Joins motor, screw bearing and crosshead guides in a gripper. Datum: motor face z = 0, on the shaft axis.

- Motor: 21.94 pilot, 2 high; M3 on a 31 square, cap screws from above.
- Bearing 19 × 6 at z 11.5 to 17.5, fitted from below with a 1 mm circlip; 213 N upward in grip, little downward.
- Guide pins at (0, ±14.5): feet 4.52 × 12, shoulders at z 19; each takes 110 N along x, 21.4 higher.
- Housing shoulder at z 4, facing down: M3 threads at (±24.5, ±6.5), 3 mm dowels at (±24.5, 0).
- Room: radius 29.2 and |y| 18.8 below the shoulder; |x| 21 and |y| 21.7 above.
- A 12 mm coupling turns inside; a 10.5 mm nut nose enters from above.
- Two 0.7 mm leads pass near (20, 18).
- 500 a year, indoors.

Motor and screw should share one axis, so pilot bore, bearing seat and circlip groove are turned in one chucking from 6061-T6. Flats and holes are milled afterwards. The piece stays uncoated, which leaves the press seats at size.

The grip pushes the bearing up, so a solid 1.5 mm rib stops it there: 213 / (π × 19 × 1.5) = 2.4 N/mm². The circlip below sees only the small forces of opening and of homing on the open stop. The rib's 16.6 mm hole lets the nut's nose in.

A 42.5 mm boss carries the guide pins. It leaves 6.75 mm from each hole's centre to the edge and 2.75 mm of metal to the bearing seat. Its sides are cut to 24.6 mm across, which clears the motor screws' heads by 0.45 mm.

The 4 mm plate bears up against the shoulder, so its screws don't carry the thrust. One dowel hole is 3.03 mm and locates; the other, 3.1 mm, only stops rotation. A notch in the edge passes the leads.

CAD program (build123d, mm):

```python
"""Motor bracket. The motor's face, the brief's z = 0, lies here at z = 47."""

import functools
import math
from build123d import *

LEAD_IN = 0.3  # chamfer at bores, seats and shaft ends
PIN_SLIP = 0.03
CLEAR = {2: 2.4, 2.5: 2.9, 3: 3.4, 6: 6.6}  # clearance holes
DOWEL_D = 3
CLOCKING_HOLE = 3.1
GUIDE_Y = 14.5
GUIDE_FOOT_D = 4.5
GUIDE_DEPTH = 12
MOTOR_Z = 47
MOTOR_HOLES = 31
MOTOR_PILOT = 22
MOTOR_PILOT_H = 2
BRACKET_D, BRACKET_Y, BRACKET_T, BOSS_D, BOSS_X, BOSS_OVERHANG = 57.8, 18.6, 4, 42.5, 12.3, 0.5
LEAD_NOTCH_AT, LEAD_NOTCH_D = (22, BRACKET_Y), 5  # for the lamp's leads
BRACKET_SCREW_X, BRACKET_SCREW_Y = 24.5, 6.5
SEAT_Z = MOTOR_Z + BRACKET_T
BEARING_OD = 19
BEARING_W = 6
BEARING_Z, BEARING_PRESS, RIB_T, RIB_D = 58.5, 0.01, 1.5, 16.6
CIRCLIP_D = 20
CIRCLIP_GROOVE_W = 1.1
CIRCLIP_LAND = 1.6
BEARING_TOP = BEARING_Z + BEARING_W
BOSS_Z = BEARING_TOP + RIB_T
UP = (Align.CENTER, Align.CENTER, Align.MIN)
DOWN = (Align.CENTER, Align.CENTER, Align.MAX)


def both_sides(points):
    return [(side * x, z) for x, z in points for side in (1, -1)]


def on_circle(radius, count, start):
    return [(radius * math.cos(a), radius * math.sin(a)) for a in (math.radians(start + k * 360 / count) for k in range(count))]


BRACKET_SCREWS = both_sides([(BRACKET_SCREW_X, BRACKET_SCREW_Y), (BRACKET_SCREW_X, -BRACKET_SCREW_Y)])
BRACKET_DOWELS = both_sides([(BRACKET_SCREW_X, 0)])
MOTOR_SCREWS = on_circle(MOTOR_HOLES / math.sqrt(2), 4, 45)
GUIDES = [(0, GUIDE_Y), (0, -GUIDE_Y)]


def turned(points):
    """A half section (r, z) to revolve about Z."""
    with BuildSketch(Plane.XZ) as section:
        with BuildLine():
            Polyline(*points, close=True)
        make_face()
    return section.sketch


@functools.cache
def bore(d, depth, through=False, lead=LEAD_IN):
    """What a hole takes away below z = 0, with a lead-in at each open end."""
    r = d / 2
    end = [(r, lead - depth), (r + lead, -depth)] if through else [(r, -depth)]
    with BuildPart() as tool:
        revolve(turned([(0, 0), (r + lead, 0), (r, -lead), *end, (0, -depth)]), Axis.Z)
    return tool.part


def bracket_bore_section():
    """From the motor's pilot up through the bearing's seat to the rib."""
    pilot, seat, rib, c = MOTOR_PILOT / 2, (BEARING_OD - BEARING_PRESS) / 2, RIB_D / 2, LEAD_IN
    step, mouth = MOTOR_Z + MOTOR_PILOT_H + 0.5, BEARING_Z - CIRCLIP_GROOVE_W - CIRCLIP_LAND
    return [(pilot + c, MOTOR_Z), (pilot, MOTOR_Z + c), (pilot, step), (seat + 0.5, step), (seat + 0.5, mouth - 0.5), (seat, mouth), (seat, BEARING_TOP), (rib, BEARING_TOP), (rib, BOSS_Z)]


with BuildPart() as bracket:
    boss, r = BOSS_D / 2, BRACKET_D / 2
    revolve(turned([*bracket_bore_section(), (boss - LEAD_IN, BOSS_Z), (boss, BOSS_Z - LEAD_IN), (boss, SEAT_Z), (r - LEAD_IN, SEAT_Z), (r, SEAT_Z - LEAD_IN), (r, MOTOR_Z)]), Axis.Z)
    with Locations((0, 0, BEARING_Z)):
        Cylinder(CIRCLIP_D / 2, CIRCLIP_GROOVE_W, align=DOWN, mode=Mode.SUBTRACT)
    with Locations(*[(0, side * (BRACKET_Y + r / 2), MOTOR_Z) for side in (1, -1)]):
        Box(BRACKET_D, r, BRACKET_T + BOSS_OVERHANG, align=UP, mode=Mode.SUBTRACT)
    with Locations((0, 0, SEAT_Z)):
        with Locations(*both_sides([(BOSS_X + boss / 2, 0)])):
            Box(boss, BOSS_D, BOSS_Z, align=UP, mode=Mode.SUBTRACT)
        with Locations(*MOTOR_SCREWS, *BRACKET_SCREWS):
            Hole(CLEAR[3] / 2, BRACKET_T)
        for at, size in zip(BRACKET_DOWELS, (DOWEL_D + PIN_SLIP, CLOCKING_HOLE)):  # one dowel locates, the other only clocks
            with Locations(at):
                add(bore(size, BRACKET_T, True), mode=Mode.SUBTRACT)
        with Locations(LEAD_NOTCH_AT):
            Hole(LEAD_NOTCH_D / 2, BRACKET_T)
    with Locations(*[(x, y, BOSS_Z) for x, y in GUIDES]):
        add(bore(GUIDE_FOOT_D, GUIDE_DEPTH + 1), mode=Mode.SUBTRACT)

result = bracket.part
```
